On the chest of a waiter robot, this frame locates a touch tablet and covers its edges. The tablet measures 206 x 116 x 10.5 mm, with 6 mm corners and a visible screen of 170 x 88 mm; its front stands 8.5 mm above the flat chest, and its back dips into an opening of 209 x 117.6 mm. The raised flat round that opening is 234 x 142 mm. Four 2.9 x 13 mm tapping screws come from behind, at ±40 mm across and ±62 mm up from the centre, and pass through 6 mm of wall and clamp plate first. Staff tap the screen all day, and the chest is wiped with a wet cloth. 200 frames are needed a year.

With only 200 a year and a stepped recess, the frame is laser-sintered in PA12, filled and painted black.

It measures 224 x 132 x 10 mm, which leaves 5 mm of the chest's flat visible all round. The recess is 206.8 x 116.8 mm, so the tablet has 0.4 mm of play on each side and is centred by the frame, not by the larger opening. A lip 1.5 mm thick covers 2.5 mm of the tablet's edge and stays well clear of the screen.

The screws fall in the upper and lower borders, which are 7.6 mm wide. Their 2.3 mm pilot holes leave at least 2.4 mm of plastic on either side. The holes are 8 mm deep for 7 mm of screw, so the front stays closed. Its outer edge is rounded to 2 mm. Three shallow dimples sit beside the screen.

The model, in CadQuery:

```python
"""Bezel."""

import cadquery as cq

BEZEL = (224, 132, 10)
BEZEL_R = 9
BEZEL_LIP = 1.5
BEZEL_SLOT, BEZEL_SLOTS = (8, 3, 0.6), [(105.5, 7 + 14 * k) for k in range(3)]  # three dimples beside the screen
TABLET = (206, 116, 10.5)
BEZEL_SCREWS = (80, 124)
UP = (True, True, False)


def rounded_box(length, width, height, radius):
    return cq.Workplane("XY").box(length, width, height, centered=UP).edges("|Z").fillet(radius)


bezel = rounded_box(*BEZEL, BEZEL_R).faces(">Z").edges().fillet(2)
bezel = bezel.cut(rounded_box(TABLET[0] + 0.8, TABLET[1] + 0.8, BEZEL[2] - BEZEL_LIP, 6.4))
bezel = bezel.cut(rounded_box(TABLET[0] - 5, TABLET[1] - 5, BEZEL[2], 4))

slots = (
    cq.Workplane("XY")
    .workplane(offset=BEZEL[2])
    .pushPoints(BEZEL_SLOTS)
    .slot2D(*BEZEL_SLOT[:2])
    .extrude(-BEZEL_SLOT[2])
)
screws = cq.Workplane("XY").rarray(*BEZEL_SCREWS, 2, 2).circle(1.15).extrude(BEZEL[2] - 2)

result = bezel.cut(slots).cut(screws)
```
